We want to grip a transformer's laminated yokes without putting a bolt through the steel. Four bands on each of two yokes shall pull the steel clamps together, each with at least 20 kN. At 200 transformers that is 1,600 bands a year.

A band goes round yoke and clamps, which are held in cramps meanwhile. Measured from the yoke's centre, it touches the clamps' edges 195 out and 70 up or down, and the yoke's widest packet at its corners, 37 out and 135 up or down.

On the window side the band lies in a 27 mm wide opening of a 3 mm board. Blocks that press the coils lie across both, so it must not stand proud. Under the lower yoke the tank floor is 15 away.

The yoke's flux induces 24 V in any closed turn round it. The assembly is oven dried afterward, and then works in hot oil.

A closed steel strap here would be a shorted turn at 24 V, so the band must not conduct. I wind it in place from resin-glass tape, and the oven that dries the coils also cures it.

Ten turns at 1.5 kN put 15 kN into the band. It leaves each clamp's edges at 22°, so it pulls the clamp in with 2 x 15 x cos 22° = 28 kN. Early turns slacken as later ones draw the clamps closer, and the resin settles; the margin over 20 kN is for that. What remains after curing has to be measured.

The section is 25 x 3 mm. The thickness makes it flush with the board in the window, so the coil blocks bear evenly. The width leaves 1 mm on each side in the opening. Its stress is 15,000 / 75 = 200 MPa, which glass tape carries along its fibres.

The model, in FreeCAD:

```python
"""Yoke band. Ten turns of resin-glass tape, wound at 1.5 kN round a yoke and its cramped clamps, and cured: each band grips with about 20 kN."""

import FreeCAD as App
import Part
from FreeCAD import Vector

CORE_STEPS = [(270, 74), (240, 144), (200, 196), (150, 236), (90, 264)]  # strip width, and depth of the stack over that packet
CORE_W, CORE_D = CORE_STEPS[0][0], CORE_STEPS[-1][1]
CLAMP_H = 140
CLAMP_W = 60
LINER_T = 3
CLAMP_BACK = CORE_D / 2 + LINER_T
BAND_W = 25

half = [(CLAMP_BACK + CLAMP_W, CLAMP_H / 2), (CORE_STEPS[0][1] / 2, CORE_W / 2)]
top = [*half, *[(-x, y) for x, y in half[::-1]]]
points = [Vector(x, y, 0) for x, y in [*top, *[(-x, -y) for x, y in top]]]
inside = Part.Face(Part.makePolygon([*points, points[0]]))
outside = inside.makeOffset2D(LINER_T)

band = outside.extrude(Vector(0, 0, BAND_W)).cut(inside.extrude(Vector(0, 0, BAND_W)))

result = band.translated(Vector(0, 0, -BAND_W / 2))
Part.show(result)
```
